The wrist body tilts in the forearm's fork and carries the tool's reducer. From the wrist centre, x rearward, y along the tilt axis to the far side, in mm:
- Fork cheeks: 72 apart. The tilt is ±125°.
- Tilt reducer: 48 output, face at y 26, six M4 on 26, two 6 dowels on 34. Its fixed 62 nose reaches in to y 30.
- Trunnion opposite: 53 spigot seated at y −28, six M3 on 45, and a 36 step, 3 long, with an O-ring. Its bearing sits in a fixed cartridge, 62 across, which reaches in to y −35.
- Tool reducer, pointing to −x: 56 pilot 34 long, 73 flange seated at x −74, eight M4 on 65.
- Two mitre gears, 32 across, mesh at the centre and run in grease, which must be topped up.
- Zeroing gauge, 5 wide: at zero tilt it joins a slot in this body to one in the far cheek, above the centre at +z; at the tool's zero, a slot in the nose's end to one in the tool flange, at −z.

The tilt drive peaks at 56 N m, and 300 N acts at x −100. Splashes. One per robot, 200 a year.

Two bores meet at the centre, so the body is an A356 sand casting with one core, milled from three sides and drilled from a fourth, for the filler hole. It is 68 mm wide, 2 mm clear of each cheek and 1 mm of the bearing's cartridge, and both sides are machined because they run so close.

A 36 mm room takes the 32 mm gears and their grease, with an M6 filler hole. The tilt reducer's screws go in from this room, through a floor 5 mm thick under their heads. If the two dowels took all 56 N m, each would carry 56/0.034 = 1.65 kN. A 64 mm recess clears the reducer's fixed nose.

The nose is 66 mm across, 5 mm of wall round the 56 mm pilot. M4 threads on a 65 mm circle would break out of that, so its end swells to 73 mm, the reducer's flange, which leaves 2 mm outside them. The swollen end keeps the 68 mm flats.

CAD program (CadQuery, mm):

```python
"""Wrist body."""

import math
import cadquery as cq

DRILL_POINT = 140
WAYS = {"+X": (1, 0, 0), "-X": (-1, 0, 0), "+Y": (0, 1, 0), "-Y": (0, -1, 0), "+Z": (0, 0, 1), "-Z": (0, 0, -1)}


def facing(way, x=0, y=0, z=0):
    """The plane through a point that looks along an axis."""
    return cq.Plane((x, y, z), (0, 1, 0) if "X" in way else (1, 0, 0), WAYS[way])


def polar(r, angle):
    return (r * math.cos(math.radians(angle)), r * math.sin(math.radians(angle)))


def ring(count, pcd, start=0):
    return [polar(pcd / 2, start + k * 360 / count) for k in range(count)]


def radial(x, y, z, angle, r):
    """The plane at radius r from an axis along Y, looking outward; the angle runs from +Z toward +X."""
    up, back = polar(1, angle)
    return cq.Plane((x + back * r, y, z + up * r), (0, 1, 0), (back, 0, up))


class Holes:
    """A hole pattern. The face looks out of the metal; kind is drill, flat (counterbore), tap or ream."""

    def __init__(self, face, spots, d, depth, kind="drill"):
        self.face = face
        self.spots = spots
        self.d = d
        self.depth = depth
        self.kind = kind

    @property
    def pilot(self):
        """Diameter and depth of the drill that goes first."""
        if self.kind == "tap":
            pitch = PITCH[self.d]
            return round(self.d - pitch + 0.01, 1), self.depth + 3 * pitch
        return (self.d - 0.2, self.depth + 1) if self.kind == "ream" else (self.d, self.depth)


class Seat:
    """A machined bore with a flat floor. lead: its lead-in chamfer."""

    def __init__(self, face, d, depth, lead=0):
        self.face = face
        self.d = d
        self.depth = depth
        self.lead = lead


class Notch:
    """A milled slot with round ends, from its face's origin along x."""

    def __init__(self, face, length, depth, width):
        self.face = face
        self.length = length
        self.depth = depth
        self.width = width


def zero_mark(face, angle, r, length, depth=3):
    """A slot for the zeroing gauge, from radius r outward. The gauge enters the slots of both links only at the axis's zero."""
    turned = face.location * cq.Location((0, 0, 0), (0, 0, 1), angle)
    return Notch(cq.Plane(turned * cq.Location((r, 0, 0))), length, depth, ZERO_W)


PITCH = {3: 0.5, 4: 0.7, 5: 0.8, 6: 1.0, 8: 1.25, 10: 1.5, 12: 1.75}
CLEAR = {3: 3.4, 4: 4.5, 5: 5.5, 6: 6.6, 8: 9, 10: 11, 12: 13.5}
ALLOY_STOCK = 2
DOWEL_D = 6
SHORT_DOWEL_GRIP = 4
ZERO_W = 5  # of the zeroing gauge
CENTRE = [(0, 0)]
WRIST_BEND = 73
J5_PILOT_D = 62
J5_OUT_D = 48
J5_OUT_Y = 26
WRIST_W, WRIST_DISC_D, WRIST_HUB_D, NOSE_D, NOSE_L = 68, 101, 72, 66, 74
WRIST_ROOM, WRIST_FLOOR_Y, TRUNNION_Y = 36, 18, -28
J6_FLANGE_D = 73
J6_PILOT_D = 56
J6_PILOT_L = 34
NOSE_LAND, NOSE_FLARE = 13, 7  # the nose's end swells from 66 to the tool reducer's flange, to hold its screws
TRUNNION_D = 53
WRIST_CLEARANCE = Seat(facing("+Y", y=WRIST_W / 2), J5_PILOT_D + 2, 5)
WRIST_OUT_SEAT = Seat(facing("+Y", y=WRIST_W / 2 - 5), J5_OUT_D, WRIST_W / 2 - 5 - J5_OUT_Y, 0.5)
WRIST_OUT_HOLES = Holes(facing("+Y", y=J5_OUT_Y), ring(6, 26, 30), CLEAR[4], 6)
WRIST_OUT_SINKS = Holes(facing("-Y", y=WRIST_FLOOR_Y), WRIST_OUT_HOLES.spots, 7.5, 3, "flat")
TRUNNION_SEAT = Seat(facing("-Y", y=-WRIST_W / 2), TRUNNION_D, WRIST_W / 2 + TRUNNION_Y, 0.5)
WRIST_DOWELS = Holes(WRIST_OUT_HOLES.face, ring(2, 34), DOWEL_D, SHORT_DOWEL_GRIP, "ream")
TRUNNION_RING = (WRIST_ROOM, 1.5)
TRUNNION_RING_SEAT = Seat(facing("-Y", y=TRUNNION_Y), WRIST_ROOM + 1.6 * TRUNNION_RING[1], 3.2, 0.5)
TRUNNION_TAPS = Holes(facing("-Y", y=TRUNNION_Y), ring(6, 45, 30), 3, 8, "tap")
NOSE_SEAT = Seat(facing("-X", -NOSE_L), J6_PILOT_D, J6_PILOT_L + 1, 0.5)
NOSE_TAPS = Holes(NOSE_SEAT.face, ring(8, 65, 22.5), 4, 10, "tap")
WRIST_GREASE = Holes(radial(0, 10, 0, WRIST_BEND, WRIST_DISC_D / 2), CENTRE, 6, 9, "tap")
WRIST_GREASE_WAY = Holes(WRIST_GREASE.face, CENTRE, 5, 33)
DISC_ZERO = zero_mark(WRIST_CLEARANCE.face, -90, WRIST_DISC_D / 2 - 2, 7, 7)
NOSE_ZERO = zero_mark(NOSE_SEAT.face, 90, J6_FLANGE_D / 2, 4, 5)


def turn(section, on=cq.Plane.XY()):
    """Revolves a section of corners (diameter, height) or (diameter, height, radius) about the plane's normal."""
    points = [(p[0] / 2, p[1]) for p in section]
    outline = cq.Sketch().polygon([*points, points[0]])
    for d, height, radius in (p for p in section if len(p) == 3):
        corner = cq.selectors.NearestToPointSelector((d / 2, height, 0))
        outline = outline.vertices(corner).fillet(radius).reset()
    half = cq.Workplane(cq.Plane(on.origin, on.xDir, -on.yDir)).placeSketch(outline)
    return half.revolve(360, (0, 0, 0), (0, 1, 0))


def drill(body, *patterns):
    """Cuts hole patterns: threads at their major diameter, each drilled hole with its point."""
    for holes in patterns:
        pilot_d, pilot_depth = holes.pilot
        point = 0 if holes.kind == "flat" else pilot_d / 2 / math.tan(math.radians(DRILL_POINT / 2))
        section = [(0, 0), (holes.d, 0), (holes.d, -holes.depth), (pilot_d, -holes.depth), (pilot_d, -pilot_depth), (0, -pilot_depth - point)]
        tool = turn(list(dict.fromkeys(section))).val()
        body = body.cut(cq.Workplane(holes.face).pushPoints(holes.spots).eachpoint(lambda place: tool.moved(place), True))
    return body


def bore(body, *seats):
    for seat in seats:
        mouth = [(seat.d + 2 * seat.lead, 0), (seat.d, -seat.lead)] if seat.lead else [(seat.d, 0)]
        body = body.cut(turn([(0, 0), *mouth, (seat.d, -seat.depth), (0, -seat.depth)], seat.face))
    return body


def skim(body, on, d):
    """Faces off the stock above a plane, within a circle."""
    return body.cut(cq.Workplane(on).circle(d / 2).extrude(5))


def slot(body, *notches):
    for notch in notches:
        body = body.cut(
            cq.Workplane(notch.face)
            .workplane(offset=-notch.depth)
            .center(notch.length / 2, 0)
            .slot2D(notch.length + notch.width, notch.width)
            .extrude(notch.depth + 2)
        )
    return body


def wrist_casting():
    half, end, end_d = WRIST_W / 2 + ALLOY_STOCK, NOSE_L + ALLOY_STOCK, J6_FLANGE_D + 2 * ALLOY_STOCK
    flare = NOSE_L - NOSE_LAND - NOSE_FLARE
    disc = turn([(0, -half), (WRIST_HUB_D - 2, -half, 5), (WRIST_HUB_D, -4, 4), (WRIST_DISC_D - 0.4, -3, 2), (WRIST_DISC_D, 0), (WRIST_DISC_D - 1.6, half, 5), (0, half)], facing("+Y"))
    nose = turn([(0, 1), (NOSE_D, 1), (NOSE_D, flare, 12), (end_d, flare + NOSE_FLARE * (end_d - NOSE_D) / (J6_FLANGE_D - NOSE_D)), (end_d, end), (0, end)], facing("-X"))
    room = cq.Workplane(facing("+Y", y=-half)).circle(WRIST_ROOM / 2).extrude(half + WRIST_FLOOR_Y)
    way = cq.Workplane(facing("-X")).circle((WRIST_ROOM - 1) / 2).extrude(NOSE_L)
    # the cast hole for the nose's seat, with stock on its wall and floor
    core = (
        cq.Workplane(NOSE_SEAT.face)
        .workplane(offset=ALLOY_STOCK - NOSE_SEAT.depth)
        .circle(NOSE_SEAT.d / 2 - ALLOY_STOCK)
        .extrude(NOSE_SEAT.depth + 1)
    )
    return (
        disc.union(nose)
        .intersect(cq.Workplane().box(3 * NOSE_L, 2 * half, 2 * WRIST_DISC_D))  # flats, where the nose's end swings in between the cheeks
        .cut(room)
        .cut(way)
        .cut(core)
    )


wrist = skim(wrist_casting(), NOSE_SEAT.face, J6_FLANGE_D + 6)
wrist = wrist.cut(
    cq.Workplane(NOSE_SEAT.face)
    .circle((J6_FLANGE_D + 6) / 2)
    .circle(J6_FLANGE_D / 2)
    .extrude(-NOSE_LAND - 1)
)
for seat in (WRIST_CLEARANCE, TRUNNION_SEAT):  # both sides, which run between the cheeks
    wrist = skim(wrist, seat.face, 3 * NOSE_L)
wrist = bore(wrist, WRIST_CLEARANCE, WRIST_OUT_SEAT, TRUNNION_SEAT, TRUNNION_RING_SEAT, NOSE_SEAT)
wrist = drill(wrist, WRIST_OUT_HOLES, WRIST_OUT_SINKS, WRIST_DOWELS, TRUNNION_TAPS, NOSE_TAPS, WRIST_GREASE_WAY, WRIST_GREASE)
wrist = slot(wrist, DISC_ZERO, NOSE_ZERO)

result = wrist
```
